- Back panel for the switchgear of a travelling machine; fitted out on the bench, then placed in its cabinet.
- Cabinet: 1,196 × 796 mm inside; four M12 fixings, 1,080 × 680 mm apart, centred. All cables but the mains enter along the bottom.
- Devices, width × height in mm, each with two M5 screws on its centre line, 20 mm more than its height apart: isolator 90 × 110; two contactors 70 × 110; terminal block 150 × 80; breaker 36 × 90; power supply 60 × 110; two relays 45 × 100; controller 200 × 100; inverters, one 180 × 280 and three 90 × 200; four starters 45 × 180; soft starter 110 × 200; earth bar 24 × 160.
- The isolator sits 440 mm left of and 220 mm above centre, behind its door handle.
- 32 kg in all; travel shocks.
- 12 a year.

The panel is 1,140 × 740 mm, which leaves 28 mm all round to lower it into the cabinet. Its four 14 mm holes fall 30 mm inside the edges.

The isolator's place sets the upper row, 220 mm above centre, which takes the switching and control devices. The inverters, starters and earth bar share a row 60 mm below centre. With their fixing tabs, that leaves 45 mm between the tallest devices of the two rows, and 150 mm free at the bottom, where the cables come in.

Nineteen devices need 38 M5 threads. In 6 mm sheet each grips its screw for one diameter, so everything is fitted from the front and no nuts can shake loose behind. Flat S235, zinc-coated, also gives the devices a bare metal earth. It is laser-cut, drilled and tapped.

The part in FreeCAD (millimetres):

```python
"""Mounting panel."""

import FreeCAD as App
import Part
from FreeCAD import Vector

CLEAR = {5: 5.5, 6: 6.6, 8: 9, 10: 11, 12: 14, 16: 18, 20: 22, 24: 26}
CABINET_BOLTS = (1080, 680)
PANEL = (1140, 740, 6)
HANDLE_AT = (-440, 220)
TAB = 20
DEVICES = {  # width, height, depth
    "Isolator": (90, 110, 120), "Safety contactor": (70, 110, 150), "Terminal block": (150, 80, 70), "Power supply": (60, 110, 130),
    "Safety relay": (45, 100, 120), "Controller": (200, 100, 80), "Soft starter": (110, 200, 170), "Wheel inverter": (180, 280, 200),
    "Axis inverter": (90, 200, 170), "Sweeper starter": (45, 180, 130), "Earth bar": (24, 160, 50), "Control breaker": (36, 90, 80),
    "Thermistor relay": (45, 100, 120),
}
PANEL_LAYOUT = [
    ("Isolator", HANDLE_AT), ("Safety contactor", (-310, 220)), ("Safety contactor", (-200, 220)), ("Terminal block", (-40, 220)),
    ("Control breaker", (65, 220)), ("Power supply", (130, 220)), ("Safety relay", (200, 220)), ("Thermistor relay", (260, 220)), ("Controller", (400, 220)),
    ("Wheel inverter", (-390, -60)), ("Axis inverter", (-210, -60)), ("Axis inverter", (-90, -60)), ("Axis inverter", (30, -60)),
    *(("Sweeper starter", (110 + 55 * k, -60)) for k in range(4)), ("Soft starter", (390, -60)), ("Earth bar", (-530, -60)),
]
SIDES = (-1, 1)


def grid(dx, dy, nx=2, ny=2):
    return [(dx * (i - (nx - 1) / 2), dy * (j - (ny - 1) / 2)) for i in range(nx) for j in range(ny)]


def holes(piece, d, points):
    """Through holes along z in the piece."""
    box = piece.BoundBox
    return piece.cut([Part.makeCylinder(d / 2, box.ZLength + 2, Vector(x, y, box.ZMin - 1)) for x, y in points])


def plate(w, h, t, drilled=()):
    """A rectangular plate on z = 0; drilled: (diameter, centres)."""
    piece = Part.makeBox(w, h, t, Vector(-w / 2, -h / 2, 0))
    for d, centres in drilled:
        piece = holes(piece, d, centres)
    return piece


def tab_holes(size, centre=(0, 0)):
    return [(centre[0], centre[1] + s * (size[1] + TAB) / 2) for s in SIDES]


result = plate(*PANEL, [(CLEAR[12], grid(*CABINET_BOLTS)), (5, [p for name, centre in PANEL_LAYOUT for p in tab_holes(DEVICES[name], centre)])])
Part.show(result)
```
